A vertical shaft in a dough mixer hangs from one bearing in the head's floor, and this part holds that bearing. The floor is 6 mm plate with a 62.3 mm hole and four 6.6 mm holes on a 78 mm circle, for M6 screws from below. Take its top face as zero. The self-aligning bearing, 52 mm outside and 18 wide, must stand with its lower face at −20. It carries about 7 kg of shaft and wheels, and up to 1.1 kN sideways from the chains, always from much the same side while the shaft turns. The shaft must not lift out either. A belt pulley turns above, from +18 upward. Below the floor there is free room down to −40. The head is closed and dry. Quantity: 2,000 a year.

The bearing has to sit mostly below the floor, so the part is a cup that hangs through the hole from a flange.

- The flange is 90 mm across and 10 mm thick. It holds the M6 threads and leaves 8 mm under the pulley.
- The body is 62 mm outside and ends at −24. A lip 4 mm thick, reaching 3 mm inward, carries the weight.
- A groove for a standard 52 mm retaining ring lies just above the bearing, so the shaft cannot lift.

The sideways load stands still while the inner ring turns, so the outer ring does not creep. The 52 H7 bore can be a push fit, and the bearing goes in by hand.

It is turned from cored, continuously cast iron bar. The core saves boring out the middle, and no pattern is needed for so simple a shape. The outside is painted; the bore stays bare.

The part in CadQuery (millimetres):

```python
"""Bearing cup."""

import cadquery as cq

CUP_BORE, CUP_BEARING_W = 52, 18  # self-aligning bearing 2205; it carries the shaft's weight
CLIP_GROOVE_D = 55
CLIP_GROOVE_W = 2.15
CUP_D, CUP_DEPTH, CUP_LIP, CUP_FLANGE_D, CUP_FLANGE_T, CUP_PCD = 62, 24, 4, 90, 10, 78
CUP_SEAT = CUP_LIP - CUP_DEPTH
CLIP_Z = CUP_SEAT + CUP_BEARING_W + 0.1

flange = cq.Workplane("XY").circle(CUP_FLANGE_D / 2).extrude(CUP_FLANGE_T).edges("%CIRCLE").chamfer(0.5)
barrel = cq.Workplane("XY").circle(CUP_D / 2).extrude(-CUP_DEPTH).faces("<Z").edges().chamfer(1)
clip_groove = cq.Workplane("XY", origin=(0, 0, CLIP_Z)).circle(CLIP_GROOVE_D / 2).extrude(CLIP_GROOVE_W)

result = (
    flange.union(barrel)
    .faces(">Z").workplane(origin=(0, 0, 0))
    .cboreHole(CUP_BORE - 6, CUP_BORE, CUP_FLANGE_T - CUP_SEAT)
    .faces(">Z").edges(cq.selectors.RadiusNthSelector(0)).chamfer(1)
    .cut(clip_groove)
    .faces(">Z").workplane(origin=(0, 0, 0))
    .polarArray(CUP_PCD / 2, 45, 360, 4)
    .hole(6)
)
```
